The flange closes a CF63 port and carries an ion trap on its vacuum side. Datum: sealing face z 0, vacuum +z, angles from +x, mm.
- Port: wide-bore, 71.1 like the gasket; eight M8 bolts on 92.2 from 22.5°; 6 mm pins at 0° and 180° on that circle; 5 mm pin at radius 48, 135°. Room: 110 circle.
- Copper gasket, 82.3 x 71.1 x 2.
- Three M3 studs, radius 27 from 60°, their 2.2 mm points resting at z -5.5; insulators round them rest at z 0.8.
- Six feedthroughs, thin weldable necks 4.95 x 10.8 from the air side, at (-4, -3.4), (4, ±5.1), (-16, 0), and radius 33.1 at 150° and 210°.
- Filament disc: 28 across, flat at x -12, underside z -3.2; guided before its sockets meet pins 2.5 higher.
- Disc clip: 5 wide, M2 screw at x 22.5, underside z -0.9.
- 250 °C; helium leak below 1e-9 mbar l/s; 300 yearly.

The leak limit and the welded necks call for 304L, turned from bar. The knife edge, 77.2 mm across and 0.65 mm under the face, is cut in one unbroken pass. An 82.5 mm recess round it stops the copper from spreading.

The rim is 107 x 16.5 mm, which leaves 3.2 mm outside the 8.4 mm bolt holes. A 0.8 mm pedestal carries the insulators.

The disc's seat is 28.1 mm wide with a matching flat, and 4 mm deep, so that, past the chamfer at its mouth, the disc is guided for 1.1 mm before its sockets meet the pins. A 24 mm well below keeps the disc 2.5 mm clear of the weld lips and leaves it a ledge, 2 mm wide except at the flat.

Each feedthrough comes up inside a lip 0.5 mm thick and 0.8 mm high, thin enough to melt together with the neck. Stud holes have flat floors 6.3 mm down and are tapped for 5.5 mm. A vee groove takes the helium probe to the gasket.

The outer weld pockets come within 0.7 mm of the knife edge's foot, so the seal there needs testing.

CAD program (CadQuery, mm):

```python
"""Flange."""

from math import cos, radians, sin, sqrt, tan
import cadquery as cq

EDGE = 0.4  # edge break
M2 = 2
M3 = 3
FLANGE_D, FLANGE_T = 107, 16.5
BOLTS, BOLT_R, BOLT_D, BOLT_START = 8, 46.1, 8.4, 22.5
GUIDES, GUIDE_D = 2, 6.4
HOLE_EDGE = 0.2
RECESS_D, RECESS_DEPTH = 82.5, 1.2
KNIFE_D, KNIFE_DEPTH, KNIFE_ANGLE, KNIFE_BACK_ANGLE = 77.2, 0.65, 20, 30
KNIFE_ROOT = 1.32  # the flank ends in a flat as wide as the turning tool
PEDESTAL_D, PEDESTAL_H = 63, 0.8
KEY_ANGLE, KEY_W, KEY_R = 135, 5.5, 48  # locating slot in the rim
LEAK_ANGLE, LEAK_DEPTH = 90, 1.2  # vee groove for the helium probe
SEAT_D, SEAT_FLAT, SEAT_CORNER_R, SEAT_DEPTH = 28.1, 12.2, 3, 4  # pilots and keys the filament before its sockets meet the pins
WELL_D, WELL_DEPTH = 24, 6.5  # pumped through the gate's pocket
TAP_HOLE_DEPTH = 7
STUDS = 3
STUD_R = 27
STUD_START = 60
STUD_IN = 6.3
FEED_R, EXIT_FEED_ANGLE, ENTRANCE_FEED_ANGLE, POCKET_D = 33.1, 210, 150, 9
FEED_HOLE_D, LIP_D, LIP_H = 5, 6, 0.8  # weld lip on the vacuum side, a little thicker than the feedthrough's neck
DISC_T = 2.5
POST_X = 4
POST_Y = 5.1
COMMON_Y = -3.4
CLIP_R = 22.5
CLIP_BEND = 0.2
CLIP_SLOT_W = 5.5
GATE_FEED_R = 16
CLIP_DEPTH = SEAT_DEPTH - DISC_T + CLIP_BEND


def polar(r, angle):
    return r * cos(radians(angle)), r * sin(radians(angle))


def radial(angle, r, z):
    """A plane on a cylinder, its z pointing outward and its y upward."""
    return cq.Plane(origin=(*polar(r, angle), z), xDir=(*polar(1, angle + 90), 0), normal=(*polar(1, angle), 0))


KNIFE_ROOT_R = KNIFE_D / 2 + (KNIFE_ROOT - KNIFE_DEPTH) / tan(radians(KNIFE_ANGLE))
SEAL = [(RECESS_D / 2, 0), (RECESS_D / 2, -KNIFE_ROOT), (KNIFE_ROOT_R, -KNIFE_ROOT), (KNIFE_D / 2, -KNIFE_DEPTH),
        (KNIFE_D / 2 - (RECESS_DEPTH - KNIFE_DEPTH) * tan(radians(KNIFE_BACK_ANGLE)), -RECESS_DEPTH), (PEDESTAL_D / 2, -RECESS_DEPTH)]
STUD_XY = [polar(STUD_R, STUD_START + i * 360 / STUDS) for i in range(STUDS)]
POST_XY = [(-POST_X, COMMON_Y), (POST_X, -POST_Y), (POST_X, POST_Y)]
CAP_FEED_XY = [polar(FEED_R, EXIT_FEED_ANGLE), polar(FEED_R, ENTRANCE_FEED_ANGLE)]
SOCKET_XY = [*POST_XY, (-GATE_FEED_R, 0)]
FEED_XY = [*SOCKET_XY, *CAP_FEED_XY]  # common, filaments 1 and 2, gate, exit cap, entrance cap


def keyed_plug(d, flat, depth, z):
    """A round plug with a flat toward -x, reaching down from z."""
    half_chord = sqrt((d / 2) ** 2 - flat ** 2)
    return (
        cq.Workplane("XY", origin=(0, 0, z))
        .moveTo(-flat, -half_chord)
        .threePointArc((d / 2, 0), (-flat, half_chord))
        .close()
        .extrude(-depth)
        .edges("|Z")
        .fillet(SEAT_CORNER_R)
    )


r, top = FLANGE_D / 2, PEDESTAL_H
flange = (
    cq.Workplane("XZ")
    .polyline([(0, -FLANGE_T), (r - EDGE, -FLANGE_T), (r, EDGE - FLANGE_T), (r, -EDGE), (r - EDGE, 0), *SEAL,
               (PEDESTAL_D / 2, top - EDGE), (PEDESTAL_D / 2 - EDGE, top), (0, top)])
    .close()
    .revolve(360, (0, 0, 0), (0, 1, 0))
)

# filament seat, with its rim broken
flange = (
    flange.cut(keyed_plug(SEAT_D, SEAT_FLAT, SEAT_DEPTH, top))
    .faces(">Z")
    .edges(cq.selectors.BoxSelector((-SEAT_D, -SEAT_D, 0), (SEAT_D, SEAT_D, 2 * top), boundingbox=True))
    .chamfer(EDGE)
)

clip_slot = (
    cq.Workplane("XY", origin=(CLIP_R / 2, 0, top))
    .slot2D(CLIP_R + CLIP_SLOT_W, CLIP_SLOT_W)
    .extrude(-CLIP_DEPTH)
)
flange = flange.cut(clip_slot)

# bolt and guide holes
flange = (
    flange.copyWorkplane(cq.Workplane("XY"))
    .polarArray(BOLT_R, BOLT_START, 360, BOLTS)
    .cskHole(BOLT_D, BOLT_D + 2 * HOLE_EDGE, 90)
    .polarArray(BOLT_R, 0, 360, GUIDES)
    .cskHole(GUIDE_D, GUIDE_D + 2 * HOLE_EDGE, 90)
)

key_slot = (
    cq.Workplane("XY", origin=(*polar(r, KEY_ANGLE), 0))
    .slot2D(2 * (r - KEY_R) + KEY_W, KEY_W, KEY_ANGLE)
    .extrude(-FLANGE_T)
)
leak_groove = (
    cq.Workplane(radial(LEAK_ANGLE, r, 0))
    .polygon(4, 2 * LEAK_DEPTH)
    .extrude(RECESS_D / 2 - EDGE - r)
)
flange = flange.cut(key_slot).cut(leak_groove)

# well, tapped holes and feedthrough pockets
flange = (
    flange.copyWorkplane(cq.Workplane("XY", origin=(0, 0, top)))
    .pushPoints([(0, 0)])
    .hole(WELL_D, WELL_DEPTH)
    .pushPoints(STUD_XY)
    .hole(M3, STUD_IN)
    .pushPoints([(CLIP_R, 0, -CLIP_DEPTH)])
    .hole(M2, TAP_HOLE_DEPTH)
    .pushPoints(FEED_XY)
    .cboreHole(FEED_HOLE_D, POCKET_D, WELL_DEPTH + LIP_H)
)

# weld lips standing in the pockets
lips = (
    cq.Workplane("XY", origin=(0, 0, top - WELL_DEPTH))
    .pushPoints(FEED_XY)
    .circle(LIP_D / 2)
    .circle(FEED_HOLE_D / 2)
    .extrude(-LIP_H)
)
flange = flange.union(lips)

result = flange
```
